- Closes the electronics room in the top of a sensing head that rides on a hoist rope. The room must be tight to IP67.
- Datum: the centre of the head's top.
- The housing is aluminium, 140 × 60 mm with 2 mm corners. The room's opening is 94 × 31 mm. A gasket of 1 mm lies round it in a recess 102 × 39 mm and 0.8 mm deep. The rim outside the recess is solid.
- A flat bracket lies on top and carries the head. Its two M6 screws pass through to the housing at x ±61, y 17.
- From the housing's rim to the bracket there is 3 mm.
- The room is opened for repairs on site.
- Vibration, grease, -20 to 50 °C.
- One per unit, 120 a year.

The bracket has to lie flat on the lid, so nothing may stand proud. That settles the fastening: six countersunk M3 screws, at x -42, 0 and 42 and y ±23.5. They sit in the solid rim outside the gasket, so no screw hole leads into the room.

The lid seats metal to metal on the rim and squeezes the gasket from 1 mm to 0.8 mm, a fifth, however hard the screws are tightened. At 1 m of water the pressure on 102 × 39 mm is only about 40 N, so evenness counts for more than strength; along the sides the screws are 42 mm apart.

Sheet of 3.04 mm fills the space under the bracket and is thick enough for the countersinks. It is 5052, like the housing an aluminium, so both expand alike. The outline follows the housing, and two 6.6 mm holes let the bracket's screws through. Laser cutting makes it all except the countersinks.

CAD program (CadQuery, mm):

```python
"""Spine lid."""

import cadquery as cq

SHEET_3 = 3.04
CLEAR = {3: 3.4, 4: 4.5, 5: 5.5, 6: 6.6, 8: 9, 10: 11, 12: 14, 16: 16.5}  # clearance holes
HEAD_L = 140
SPINE_W = 60
LID_SCREWS = [(x, y) for x in (-42, 0, 42) for y in (-23.5, 23.5)]
HEAD_SCREW_X = 61
HEAD_SCREW_Y = 17


def sunk(piece, points, m):
    """For an ISO 10642 head."""
    return piece.pushPoints(points).cskHole(CLEAR[m], 2.24 * m, 90)


def spine_plan():
    return cq.Sketch().rect(HEAD_L, SPINE_W).vertices().fillet(2)


piece = (
    cq.Workplane("XY")
    .placeSketch(spine_plan())
    .extrude(SHEET_3)
    .faces(">Z")
    .workplane(origin=(0, 0, SHEET_3))
    .pushPoints([(x, HEAD_SCREW_Y) for x in (-HEAD_SCREW_X, HEAD_SCREW_X)])
    .hole(CLEAR[6])
)

result = sunk(piece.faces(">Z").workplane(origin=(0, 0, SHEET_3)), LID_SCREWS, 3)
```
